An encoder body rides on its own small bearings on a motor shaft. Something must keep it from turning, yet let it follow the shaft's small run-out and end movement, or those bearings wear out. Sizes are from the shaft axis.

- Fixed side: two posts with M3 threads on a 56 mm circle, at 45° and 225°
- Encoder side: two M3 threads on a 31 mm circle, at 135° and 315°, in a flat nose 38 mm across
- Both sides meet it in the same plane, from opposite faces
- Free in the middle: 22 mm across, for the turning hub
- Room outside: 66 mm across
- It must be stiff about the axis, since any twist shows as a position error
- Load: only the drag of two small ball bearings, up to 3000 rpm
- 20,000 a year

A flat spring does this with no play. It is stiff in its own plane and soft out of it. Hard 301 strip, 0.3 mm thick, is pierced and blanked in one stroke, so every hole keeps its place.

The shape is a slim ring, about 46 mm inside and 50 mm outside. Two ears reach outward to the posts, and two tongues reach inward to the encoder, a quarter turn from the ears. Each stretch of ring between an ear and a tongue is a free beam about 2 mm wide, and 1.5 mm at its narrowest. It bends when the encoder moves along the shaft or tilts. Turning the encoder would have to pull and push these stretches lengthwise, which they resist.

Moving the encoder sideways pulls and pushes them too, so the ring is stiff that way as well: roughly 2000 N/mm, reckoned as four curved beams. It follows run-out only by loading the encoder's bearings. The encoder's seat on the shaft must therefore run true within 0.02 mm, total reading. The ear screws are tightened last, with the encoder already fast on the shaft, so that the play in the holes takes up any fixed offset. The ring is then at rest at that angle of the shaft, and half a turn later it is pushed aside by the full 0.02 mm. That takes about 40 N, which is small beside the 2 kN or so that 6802 bearings are rated for.

The tongues end 12 mm from the axis, outside the 11 mm radius that must stay free. The ears end at about 31.8 mm, inside the 33 mm allowed. All four holes are 3.4 mm, for M3.

The part in CadQuery (millimetres):

```python
"""Encoder spring mount. A slim ring: stiff about the axis and across it, soft along it, so that the encoder follows the shaft's end movement. Two ears go to the fixed posts, two tongues to the encoder."""

import math
import cadquery as cq

CLEARANCE = {2: 2.2, 3: 3.4, 4: 4.5, 6: 6.6}
POST_PCD = 56
POST_ANGLE = 45


def polar(radius, angle):
    return radius * math.cos(math.radians(angle)), radius * math.sin(math.radians(angle))


def turned(point, angle):
    c, s = polar(1, angle)
    return point[0] * c - point[1] * s, point[0] * s + point[1] * c


def slope(length, angle):
    return length * math.tan(math.radians(angle))


MOUNT_T, MOUNT_RING, MOUNT_EAR, MOUNT_TONGUE, MOUNT_SCREW_PCD = 0.3, (46, 50), 7.5, 7, 31
POSTS = [polar(POST_PCD / 2, POST_ANGLE + 180 * k) for k in range(2)]
MOUNT_SCREWS = [polar(MOUNT_SCREW_PCD / 2, POST_ANGLE + 90 + 180 * k) for k in range(2)]


def rounded_outline(corners):
    """A closed outline through (x, y, radius) corners."""
    outline = cq.Workplane("XY")
    points = [cq.Vector(x, y, 0) for x, y, _ in corners]
    for i, corner in enumerate(points):
        radius = corners[i][2]
        back = (points[i - 1] - corner).normalized()
        ahead = (points[(i + 1) % len(points)] - corner).normalized()
        half_angle = back.getAngle(ahead) / 2
        reach = radius / math.tan(half_angle)
        start, end = corner + back * reach, corner + ahead * reach
        middle = corner + (back + ahead).normalized() * (radius / math.sin(half_angle) - radius)
        outline = outline.lineTo(start.x, start.y) if i else outline.moveTo(start.x, start.y)
        outline = outline.threePointArc((middle.x, middle.y), (end.x, end.y))
    return outline.close()


def spring_mount_corners():
    """The outline with its two ears, and the window with its two tongues."""
    inner, outer, ear, tongue = MOUNT_RING[0] / 2, MOUNT_RING[1] / 2, MOUNT_EAR / 2, MOUNT_TONGUE / 2
    lean = math.acos((outer - ear) / (POST_PCD / 2))
    rim = [(outer / math.cos(lean), 0, ear), (0, outer / math.sin(lean), outer - 1)]
    quarter = [(inner, slope(inner, 20), inner / 2), (*turned((inner, slope(inner, 20)), 40), inner / 2), (tongue, inner, 1), (tongue, MOUNT_SCREW_PCD / 2 - tongue, tongue - 0.5)]
    half = quarter + [(-x, y, r) for x, y, r in quarter[::-1]]
    return [[(*turned(c, POST_ANGLE + turn), c[2]) for turn in (0, 180) for c in corners] for corners in (rim, half)]


rim, window = spring_mount_corners()
holes = cq.Workplane("XY").pushPoints(POSTS + MOUNT_SCREWS).circle(CLEARANCE[3] / 2).extrude(MOUNT_T)
mount = (
    rounded_outline(rim)
    .extrude(MOUNT_T)
    .cut(rounded_outline(window).extrude(MOUNT_T))
    .cut(holes)
)

result = mount
```
